The last gear of a small servo also carries the control arm. Heights are from the inner face of the housing's roof.
- Driving pinion: hardened steel, 8 teeth, module 0.3, 20°, shift +0.5, tip 3.24 mm, teeth 0.02 mm thick of standard, from -3.6 to -1.1; centre distance 5.52 mm, reduction about 3.6.
- A gear below ends at -3.25.
- Roof bush: 4.0 mm bore, 0 to 1.2, flange face at 0; 0.15 mm end play.
- Stop posts: start 2.6 mm out on both sides, hang to -0.9, their faces 1 mm behind the axis. Travel 90° each way.
- Arm: 3.9 mm socket from 1.7 to 4.7, with 15 round ridges of 1.015 mm on a 4.55 mm circle; M2 screw reaching down to 1.9.
- Lower shaft: steel, 1.40 mm, top end at 0, fixed in this gear.
- Stall 0.24 N m. 20,000 a year.

At 0.24 N m the teeth carry 55 N, and contact pressure on a 2.0 mm face is about 1,840 MPa. Only hardened teeth stand that at stall, so gear, stop and spline are one piece of 16MnCr5, turned, milled, hobbed and then case-hardened.

29 teeth, shifted inward by 0.5, give 3.63:1 at 9.0 mm diameter. Above them a 4.8 mm collar rises to 0.15 mm below the bush and takes the thrust. A tab 2 mm wide on the collar meets the posts. It reaches 3.8 mm from the axis, inside the 3.83 mm root radius, so the hob passes it.

The journal is 3.97 mm, for 0.03 mm of play. The spline above is slightly smaller, at 3.9, so it slips through the bush, and 15 milled flutes of 1.0 mm take the arm's ridges as a light push fit. The M2 thread is 3.5 mm deep. From below, a 1.38 mm seat takes the shaft as a press fit.

CAD program (build123d, mm):

```python
"""Output gear.

Z counts up from its underside, which lies 3.25 below the roof's inner face; behind the axis is -X.
deck_top, turret_ceiling, spline_top and the names in _z count from the housing's underside, 20.3 below that face.
"""

from collections import namedtuple
from math import acos, cos, pi, radians, sin, tan
from build123d import *

lead_in = 0.2
turret_ceiling = 20.3
deck_top = 13.4
thrust_boss = 0.1
horn_screw_d = 2.0
horn_screw_pitch = 0.4
Gear = namedtuple("Gear", "teeth shift face thinning topping", defaults=[0])
module = 0.3
pressure_angle = 20
first_wheel = Gear(27, -0.6, 0.6, 0.12)
second_wheel = Gear(30, -0.55, 0.8, 0.13)
third_wheel = Gear(29, -0.55, 1.1, 0.09)
output_wheel = Gear(29, -0.5, 2.0, 0.07)
gear_gap, end_play = 0.35, 0.15  # the wheels stay 0.2 apart when either stack floats
bore_chamfer = 0.1
running_play = 0.03
first_z = deck_top + thrust_boss
second_z = first_z + first_wheel.face + gear_gap
third_z = second_z + second_wheel.face + gear_gap
output_z = third_z + third_wheel.face + gear_gap
spline_d = 3.9
spline_root_d = 3.55
spline_top = 25.0
spline_length = 3.2
spline_teeth, flute_d = 15, 1.0
bush_bore_d = 4.0
journal_d, collar_d = bush_bore_d - running_play, 4.8
shaft_d = 1.4
shaft_grip = 0.02
thread_depth, tap_drill_depth = 3.5, 4.4
tab_width, tab_r, tab_root_r = 2.0, 3.8, 0.8
ABOVE = (Align.CENTER, Align.CENTER, Align.MIN)


def level(z):
    return Plane.XY.offset(z)


def downward(x, y, z):
    """For a hole that is sunk into an underside."""
    return Plane((x, y, z), z_dir=(0, 0, -1))


def polar(r, angle):
    return r * cos(angle), r * sin(angle)


def turned(profile):
    """The solid that a profile of (diameter, height) sweeps about Z."""
    with BuildPart() as blank:
        with BuildSketch(Plane.XZ):
            with BuildLine():
                Polyline(*[(d / 2, z) for d, z in profile], close=True)
            make_face()
        revolve()
    return blank.part


def flute_places():
    """Centres of the spline's round flutes, which leave a tooth on +X."""
    return [polar((spline_root_d + flute_d) / 2, (k + 0.5) * 2 * pi / spline_teeth) for k in range(spline_teeth)]


def pitch_d(gear):
    return module * gear.teeth


def tip_d(gear):
    """A pinion's tips are topped, so that they keep a land."""
    return module * (gear.teeth + 2 + 2 * gear.shift) - 2 * gear.topping


def root_d(gear):
    return module * (gear.teeth - 2.5 + 2 * gear.shift)


def flank_points(gear, outside_d, thicker=0.0):
    """One flank of the tooth on +X as (radius, half angle), from its root to its tip."""
    alpha = radians(pressure_angle)
    base_r, root_r = pitch_d(gear) / 2 * cos(alpha), root_d(gear) / 2
    thickness = module * (pi / 2 + 2 * gear.shift * tan(alpha)) - gear.thinning + thicker
    start_r = max(base_r, root_r)

    def half_angle(r):
        roll = acos(min(base_r / r, 1))
        return thickness / pitch_d(gear) + (tan(alpha) - alpha) - (tan(roll) - roll)

    below_base = [root_r] if root_r < base_r else []
    return [(r, half_angle(r)) for r in below_base + [start_r, (start_r + outside_d / 2) / 2, outside_d / 2]]


def gear_outline(gear):
    flank, step = flank_points(gear, tip_d(gear)), 2 * pi / gear.teeth
    root_r, root_angle = flank[0]
    with BuildSketch() as outline:
        with BuildLine():
            for k in range(gear.teeth):
                rising, falling = ([polar(r, k * step + side * angle) for r, angle in flank] for side in (-1, 1))
                for points in (rising, falling):
                    if len(points) > 3:
                        Line(*points[:2])
                    ThreePointArc(*points[-3:])
                ThreePointArc(rising[-1], polar(tip_d(gear) / 2, k * step), falling[-1])
                ThreePointArc(falling[0], polar(root_r, (k + 0.5) * step), polar(root_r, (k + 1) * step - root_angle))
        make_face()
    return outline.sketch


output_length = spline_top - output_z
collar_top = turret_ceiling - end_play - output_z
journal_top = output_length - spline_length


def output_hub_profile():
    """Spline, journal and thrust collar as (diameter, height), from the top down to the wheel."""
    return [(spline_d - 2 * lead_in, output_length), (spline_d, output_length - lead_in), (spline_d, journal_top), (journal_d, journal_top - lead_in),
            (journal_d, collar_top), (collar_d, collar_top), (collar_d, output_wheel.face)]


with BuildPart() as gear:
    extrude(gear_outline(output_wheel), output_wheel.face)
    add(turned([(0, output_length), *output_hub_profile(), (0, output_wheel.face)]))

    # Stop tab on the collar
    with BuildSketch(level(output_wheel.face)) as tab:
        Rectangle(2 * tab_r, tab_width, align=(Align.MIN, Align.CENTER))
        Circle(tab_r, mode=Mode.INTERSECT)
        Circle(collar_d / 2)
        fillet(tab.vertices().filter_by(lambda v: 0 < v.X < collar_d / 2 and abs(v.Y) > 0.1), tab_root_r)
    extrude(amount=collar_top - output_wheel.face)

    # Flutes of the spline
    with Locations(*[(x, y, journal_top) for x, y in flute_places()]):
        Cylinder(flute_d / 2, spline_length, align=ABOVE, mode=Mode.SUBTRACT)

    # Thread for the horn screw, and the press seat of the output shaft
    with Locations((0, 0, output_length)):
        CounterBoreHole((horn_screw_d - horn_screw_pitch) / 2, horn_screw_d / 2, thread_depth, tap_drill_depth)
    with Locations(downward(0, 0, 0)):
        CounterSinkHole((shaft_d - shaft_grip) / 2, shaft_d / 2 + bore_chamfer, output_length - tap_drill_depth, 90)

result = gear.part
```
